This part snaps 30° clockwise to trip an overload relay, opening one contact and letting another close.

Datum: its 1.2 mm pin's axis, seen from the front. Depth is forward from the case boss behind it.
- Pin's head: 2.1 mm across, at depth 7.4 to 7.9.
- Toggle spring: 7.8 mm free, 0.33 N/mm, at depth 10.2. Its upper anchor is 2.3 right and 6.2 up, and crosses to the left to trip. About 2.5 N is wanted.
- Stops: 1.5 right and 6.75 left, from 8 to 15 down.
- Contact leaves, at depth 4.3: the closed one's top is 4.0 down at 5.9 right, and must be pushed down 2 mm. The other's underside is 4.7 up at 6 right, and is held up until the trip.
- Reset rod, at depth 4.8: tip 12.5 left and 4.0 up. It presses 3.3 down after a trip.
- Test slide, at depth 2.5 to 3.9: a 1.8 mm fork 2.2 right, from 5.6 to 9.4 up, moving 3.8 right.

200,000 a year; -20 to 55 °C.

Five neighbours act on one pivot, so I use a flat 1.8 mm plate with an arm for each and round pegs that reach them. PBT-GF30 takes up little moisture, so the pegs keep their places. A slide in the mould forms the spring peg's notch.

- **Tail:** 10.5 mm long. It stretches the spring by 7.5 mm, for 2.5 N. Before the trip the pull passes 1.4 mm from the pivot and holds the rocker on its stop with 2.5 x 1.4 = 3.5 N mm, less the push of the held-up leaf. The 3 mm round end meets both stops 30° apart.
- **Leaf pegs:** 1.2 mm thick. The lower one stands 0.3 mm off the closed leaf, so it takes no pressure from that contact. It drops 2.5 mm in a trip.
- **Hub:** the spring pulls in front of the plate and would tip it. The bore bears over 7.2 mm, so 0.1 mm of play allows only 0.8° of tilt.
- **Recess:** 0.8 mm deep, it sinks the pin's head clear of the spring.

CAD program (OpenSCAD, mm):

```openscad
// Rocker, about its pin's axis: x is right, y back and z up. The case boss is at y = 20.1, so depth is 20.1 - y.
// The leaves' and toes' places are in the relay's own x and z, where the pin is at ROCKER_AT.

$fn = 96;
eps = 0.01;

DRAFT = 0.5;
ROCKER_AT = [-1.5, 79.5];
ROCKER_Y = [12, 13.8];
TOGGLE_Y = 9.9;
TAIL = 10.5;
TAIL_R = 1.5;
PEG_R = 0.8;
TOE_R = 0.6;
PIVOT_D = 1.2;
ROCKER_HUB_Y = 20;
CONTACT_Y = 15.8;
NO_T = 0.12;
LEAF_SLOPE = 3;
LEAF_ROOT_X = 18.5;
NC_ROOT_Z = 74.4;
NO_ROOT_Z = 85;
LEAF_KNEE = 1.8;
NC_TOE_X = 4.4;
NC_TOE_GAP = 0.3;
NO_TOE_X = 4.5;
RESET_TOE = [-13.55, 76.2];
FLAG_PIN = [0.7, 87.7];
BUTTON_Y = 15.3;
TEST_Y = [16.2, 17.6];

// Height of a leaf's top at x; the closed leaf (side -1) rises from its root, the open one falls.
function leaf_z(root_z, x, side) =
    root_z - side * (LEAF_ROOT_X - LEAF_KNEE - side * x) * tan(LEAF_SLOPE);

// place, radius and reach of the toes for the two leaves, the reset rod and the test slide's fork
toes = [
    [[NC_TOE_X, leaf_z(NC_ROOT_Z, NC_TOE_X, -1) + TOE_R + NC_TOE_GAP], TOE_R, CONTACT_Y + 1],
    [[NO_TOE_X, leaf_z(NO_ROOT_Z, NO_TOE_X, 1) - NO_T - TOE_R], TOE_R, CONTACT_Y + 1],
    [RESET_TOE, PEG_R, BUTTON_Y + 0.6],
    [FLAG_PIN, PEG_R, TEST_Y[1] - 0.2]
];

// A bar with round ends between two centres.
module arm(a, b, width) {
    hull()
        for (p = [a, b])
            translate(p) circle(d = width);
}

// Extrudes an outline, given in x and z, along y.
module pad(start, end) {
    rotate([90, 0, 0])
        translate([0, 0, -end])
            linear_extrude(end - start)
                children();
}

// A peg toward -y, notched above (side 1) or below; a spring's hook rocks on the notch's ridge at y = middle.
module spring_peg(root, middle, place, side) {
    difference() {
        pad(middle - 1.3, root + 0.5)
            translate(place) circle(PEG_R);
        pad(middle - 0.5, middle + 0.5)
            translate(place)
                offset(r = -0.3) offset(delta = 0.3)
                    polygon([[-1, -0.55 * side], [0, 0.4 * side], [1, -0.55 * side],
                             [1, side], [-1, side]]);
    }
}

module rocker() {
    difference() {
        union() {
            pad(ROCKER_Y[0], ROCKER_Y[1]) {
                circle(d = 4.8);
                arm([0, 0], [0, -TAIL], 2.4);
                translate([0, -TAIL]) circle(TAIL_R);
                for (toe = toes)
                    arm([0, 0], toe[0] - ROCKER_AT, 2);
            }
            spring_peg(ROCKER_Y[0], TOGGLE_Y, [0, -TAIL], -1);
            for (toe = toes)
                pad(ROCKER_Y[1] - 0.5, toe[2])
                    translate(toe[0] - ROCKER_AT) circle(toe[1]);

            // long, as the spring pulls in front of it
            hub_h = ROCKER_HUB_Y - ROCKER_Y[1];
            translate([0, ROCKER_Y[1] - eps, 0])
                rotate([-90, 0, 0])
                    cylinder(h = hub_h + eps, r1 = 3.1 / 2, r2 = 3.1 / 2 - hub_h * tan(DRAFT));
        }
        pad(ROCKER_Y[0] - eps, ROCKER_HUB_Y + eps) circle(d = PIVOT_D + 0.1);
        pad(ROCKER_Y[0] - eps, ROCKER_Y[0] + 0.8) circle(d = 2.5);
    }
}

rocker();
```
